An autoclave's rear corner strip has a spare 60 mm round opening. It needs a cover that can be taken off again from outside.
- The strip is 1.2 mm stainless sheet, flat and upright. Three 2.2 mm pilot holes lie on a 78 mm circle about the opening's centre, one straight above it.
- Beside the opening, a box stands out from the strip 48 mm from the centre. On the other side the cabinet's corner is 47 mm away. The deck's edge is 50 mm above.
- A thumb may push on the middle with 50 N. The cover must not give by more than 0.5 mm.
- The cabinet is warm, and it gets wiped with 70% ethanol.
- 300 a year.

The cover is a flat disc, cut from 4 mm acetal sheet. Acetal stands ethanol and needs no paint.

At 90 mm across it laps the opening by 15 mm all round and stays 3 mm clear of the box. That lap is wide enough for the screws: each 3.2 mm hole keeps 4.4 mm of plastic outside it.

A 50 N thumb bends the middle by about 0.52 × 50 × 30² / (2,800 × 4³) = 0.13 mm. Bending goes with the cube of thickness, so a 2 mm disc would give about 1 mm, over the limit.

The holes clear 2.9 mm tapping screws, which bite only in the steel strip. The disc can therefore come off repeatedly without wearing a thread in plastic.

CAD program (build123d, mm):

```python
"""Blanking disc."""

from math import cos, radians, sin
from build123d import *

DISC_D = 90
DISC_PCD = 78
UP = (Align.CENTER, Align.CENTER, Align.MIN)
CUT = Mode.SUBTRACT


def circle_of(d, count, start=0):
    return [(d / 2 * cos(radians(start + 360 * k / count)), d / 2 * sin(radians(start + 360 * k / count))) for k in range(count)]


def bore(places, d, depth):
    """Holes in the part being built, reaching depth to both sides of each place."""
    with Locations(*places):
        Cylinder(d / 2, 2 * depth, mode=CUT)


with BuildPart() as p:
    Cylinder(DISC_D / 2, 4, align=UP)
    bore(circle_of(DISC_PCD, 3, 90), 3.2, 4)

result = p.part
```
